Wanted: the moving table of a rack lift, which presents tip racks to a pipetting robot. Origin on the lift screw's axis, y to the rear.

It rides on two ball bushings, 21 mm outside and 46 mm long, at x = ±45, y = 0, and is driven through a 14 mm round nut, 20 mm long, at the origin. The racks have the standard 127.76 x 85.48 mm foot, long side along x, and stand centred at y = -75. Stack and tips weigh up to 10 N. On the raised rack, the robot's four channels, 9 mm apart along y, press tips on with up to 10 N each.

It travels between two sheet guides with inner faces at x = ±69. Their front flanges end at y = -123; their rear flanges, 2 mm thick, lie at y = -27 to -25 and reach in to x = ±51. Above, it passes a deck opening from y = -126 to 18. Racks must drop in by hand and sit without play that a robot would notice. Ethanol wipes. 150 yearly.

A rack seat, two bushing bores and a nut bore must agree in position, so I mill them in one block of 6061, 136 x 136 x 20 mm, and anodise it black. The 20 mm matches the nut's length and gives the bushings a long bonded seat.

The rack seat is a pocket of 128.4 x 86.2 mm, 4 mm deep: about 0.3 mm of play each side. A 1 mm chamfer leads the rack in, and 8 mm corner reliefs remove the cutter's radius, so that square corners seat. A 104 x 64 mm window takes out weight.

Two 8 mm wide slots in the sides let the guides' rear flanges pass, with 1 mm in front of them. The sides also clear the guides by 1 mm.

The stack hangs 75 mm in front of the shafts, and the table's own 5 N hang 44 mm in front. Four channels that press on the front four rows of tips add 40 N at 93 mm. (10 x 75 + 5 x 44 + 40 x 93) / 46 is 102 N on the bushings' ends, and ball bushings of this size carry several hundred.

CAD program (FreeCAD, mm):

```python
"""Platform."""

import FreeCAD as App
import Part
from FreeCAD import Vector
from math import pi

GLUE = 0.05
LIFT_SHAFTS = 45
LIFT_REACH = 75
LIFT_NUT = 14
PLATFORM = 20
MAGAZINE_HALF = (71, 50)
MAGAZINE_FLANGE = 20
NEST = (128.4, 86.2)
NEST_DEEP = 4
BUSH = 21
SIDES = (-1, 1)


def oblong(centre, wide, high, radius, z):
    """A rectangular wire with rounded corners at height z."""
    arcs = []
    for i, (a, b) in enumerate(((1, 1), (-1, 1), (-1, -1), (1, -1))):
        middle = Vector(centre[0] + a * (wide / 2 - radius), centre[1] + b * (high / 2 - radius), z)
        arcs.append(Part.Arc(Part.Circle(middle, Vector(0, 0, 1), radius), i * pi / 2, (i + 1) * pi / 2))
    edges = []
    for i, arc in enumerate(arcs):
        edges.append(arc.toShape())
        edges.append(Part.LineSegment(arc.EndPoint, arcs[(i + 1) % 4].StartPoint).toShape())
    return Part.Wire(edges)


def prism(centre, wide, high, radius, start, end):
    """Extrudes the oblong from start to end along z."""
    return Part.Face(oblong(centre, wide, high, radius, start)).extrude(Vector(0, 0, end - start))


def rod(d, start, end, x=0, y=0):
    return Part.makeCylinder(d / 2, end - start, Vector(x, y, start))


def nest(y, top):
    """SBS nest with relieved corners, a lead-in, and a window in its floor."""
    pocket = prism((0, y), *NEST, 3, top - NEST_DEEP, top)
    corners = [rod(8, top - NEST_DEEP, top, a * (NEST[0] / 2 - 2.5), y + b * (NEST[1] / 2 - 2.5)) for a in SIDES for b in SIDES]
    mouth = Part.makeLoft([
        oblong((0, y), *NEST, 3, top - 1),
        oblong((0, y), NEST[0] + 2, NEST[1] + 2, 4, top),
    ], True, True)
    window = prism((0, y), 104, 64, 10, top - PLATFORM, top)
    return [pocket, *corners, mouth, window]


front, back = -LIFT_REACH - 47, 14
platform = prism((0, (front + back) / 2), 136, back - front, 5, 0, PLATFORM)
cuts = nest(-LIFT_REACH, PLATFORM)
for s in SIDES:  # the magazine's rear flanges pass here
    cuts.append(prism((s * MAGAZINE_HALF[0], MAGAZINE_HALF[1] + 1 - LIFT_REACH), 2 * MAGAZINE_FLANGE + 4, 8, 3.5, 0, PLATFORM))
cuts += [rod(BUSH + GLUE, 0, PLATFORM, s * LIFT_SHAFTS) for s in SIDES]
cuts.append(rod(LIFT_NUT + GLUE, 0, PLATFORM))
for tool in cuts:
    platform = platform.cut(tool)

result = platform.removeSplitter()
Part.show(result)
```
